- Short link between a universal joint and a flexible shaft coupling.
- Datum: the end face of the joint's hub, x = 0, toward the coupling.
- Joint: bore 5 mm, 7.5 mm deep, one M3 set screw 3.6 mm inside the face.
- Coupling: starts at x = 5.5, bore 5 mm, 8 mm deep. Two M3 set screws, 90° apart, at x = 10.
- Torque 340 N mm at most, in both directions, at 33 rpm.
- The link is fixed in the joint first, then pushed into the coupling. Its depth in the joint must set itself.
- One a year.

Both bores are 5 mm, so this could be a plain pin, but then nothing would set its depth in the joint. I give it a shoulder, 6.5 mm across and 5 mm long, that stops on the hub's face. It ends 0.5 mm short of the coupling.

The piece is 20 mm long: 7 mm in the joint, the shoulder, and 8 mm beyond it, of which 7.5 mm enter the coupling. Both ends stop 0.5 mm before the inner end of their bores. They are 0.03 mm under size, to slip in by hand.

Set screws would mark a round shaft and make it hard to draw out. I mill flats 6.5 mm long, 2 mm from the axis: one at the joint's end, and two at 90° at the coupling's. Stainless 303 turns and mills easily; the piece is turned from both ends.

The part in FreeCAD (millimetres):

```python
"""Stub shaft. Its shoulder stops on the face of the joint's hub. One flat lies on the joint's end, and two on the coupling's.

z = 0 is the piece's end inside the joint, and z points to the coupling; the brief's x = 0 is at z = 7.
"""

import FreeCAD as App
import Part
from FreeCAD import Vector

EDGE = 0.3  # chamfer on small turned pieces
SLIP = 0.03  # play of a slip fit, off the shaft
FLAT = 0.5  # depth of the flats under set screws
STUB_D, SPIGOT_L, FLAT_L, STUB_L, STUB_SHOULDER_D, STUB_SHOULDER_L = 5, 7, 6.5, 20, 6.5, 5
ON_FLAT = STUB_D / 2 - FLAT  # where a set screw bears


def half_section(*points):
    """The face that a turned piece is revolved from, through (radius, z) points."""
    corners = [Vector(r, 0, z) for r, z in points]
    return Part.Face(Part.makePolygon(corners + corners[:1]))


def flat_cutter(angle, z):
    """The block that cuts a flat facing outward at the angle, centred on z."""
    block = Part.makeBox(FLAT, STUB_D, 2 * FLAT_L, Vector(ON_FLAT, -STUB_D / 2, z - FLAT_L))
    return block.rotated(Vector(0, 0, 0), Vector(0, 0, 1), angle)


end, shoulder, past = (STUB_D - SLIP) / 2, STUB_SHOULDER_D / 2, SPIGOT_L + STUB_SHOULDER_L
stub = half_section((0, 0), (end - EDGE, 0), (end, EDGE), (end, SPIGOT_L), (shoulder, SPIGOT_L), (shoulder, past), (end, past),
                    (end, STUB_L - EDGE), (end - EDGE, STUB_L), (0, STUB_L)).revolve(Vector(0, 0, 0), Vector(0, 0, 1), 360)
for angle, z in ((90, 0), (90, STUB_L), (0, STUB_L)):
    stub = stub.cut(flat_cutter(angle, z))

result = stub.removeSplitter()
Part.show(result)
```
